In a drone's outrunner motor, this fixed part holds the wound stator and the shaft's two bearings, and passes 95 N of upward thrust and up to 4 N m of torque to a 3 mm plate below, through four M4 screws on a 40 mm circle. Above the plate, the bearings, 12 x 24 x 6 mm, lie at 0.8 and 18.5 mm and are pushed up by a spring washer on the plate; the stator has a 32 mm bore and sits from 11 to 25 mm; the turning bell begins at 30.5 mm, with a 19 mm hub spacer under it. It works outdoors, and 480 a year are needed.

Two bearings and a stator must share one axis, so I turn the seats from one 6061 bar.

A single 24 mm bore runs up from below and ends under a lip at 24.5 mm. Both bearings and the spacer between them go in from underneath, and the thrust presses the upper one against the lip. The lip is 1.5 mm thick: 95 N over its 113 mm² of shear area is under 1 MPa. Its 21 mm hole clears the hub spacer.

Outside, the stator is bonded on a 31.96 mm seat and rests on a shoulder at 11 mm. At 4 N m the bond carries about 0.2 MPa. That leaves 4 mm of wall round the bearings.

The flange is 50 mm across and 7 mm thick, which gives the M4 screws 7 mm of thread, tapped right through. Anodising would change the fits, so the seats are masked.

CAD program (build123d, mm):

```python
"""Motor base."""

import math
from functools import cache
from build123d import *

MOTOR_SCREW_R = 20
STATOR_Z = 11
B6901 = (12, 24, 6)
UPPER_BEARING_Z = 18.5
HUB_SPACER_Z = UPPER_BEARING_Z + B6901[2]
MOTOR_BASE = [(24, 0, 0.3), (50, 0, 0.5), (50, 7, 0.5), (35, 7), (35, STATOR_Z), (31.96, STATOR_Z), (31.96, 26, 0.5), (21, 26), (21, HUB_SPACER_Z), (24, HUB_SPACER_Z)]
ADD, CUT = Mode.ADD, Mode.SUBTRACT
AXES = {"x": (1, 0, 0), "y": (0, 1, 0), "z": (0, 0, 1)}
ORIGIN = [(0, 0)]


def circle_of(radius, count, start=0):
    return [(radius * math.cos(math.radians(start + 360 * k / count)), radius * math.sin(math.radians(start + 360 * k / count))) for k in range(count)]


def prism(sketch, a, b, axis="z", mode=ADD):
    """Extrudes a sketch from a to b along an axis; its two coordinates are the other axes, in the order x, y, z."""
    plane = {"x": Plane.YZ.offset(a), "y": Plane.XZ.offset(-a), "z": Plane.XY.offset(a)}[axis]
    extrude(plane * sketch, amount=b - a, dir=AXES[axis], mode=mode)


def boss(d, a, b, axis="z", at=ORIGIN, mode=ADD):
    with BuildSketch() as circles:
        with Locations(*at):
            Circle(d / 2)
    prism(circles.sketch, a, b, axis, mode)


def bore(d, a, b, axis="z", at=ORIGIN):
    boss(d, a, b, axis, at, CUT)


def chamfered(profile):
    """A turned outline as (radius, z) points, with its chamfers worked in."""
    points, out = [Vector(p[0] / 2, p[1]) for p in profile], []
    for k, (p, row) in enumerate(zip(points, profile)):
        near = (points[k - 1], points[(k + 1) % len(points)])
        out += [p + (q - p).normalized() * row[2] for q in near] if len(row) > 2 else [p]
    return [(p.X, p.Y) for p in out]


def turned(profile, mode=ADD):
    with BuildSketch(Plane.XZ) as outline:
        Polygon(*chamfered(profile), align=None)
    revolve(outline.sketch, Axis.Z, mode=mode)


MOTOR_SCREWS = circle_of(MOTOR_SCREW_R, 4, 45)


@cache
def make_motor_base():
    with BuildPart() as base:
        turned(MOTOR_BASE)
        bore(4, 0, 7, at=MOTOR_SCREWS)
    return base.part


result = make_motor_base()
```
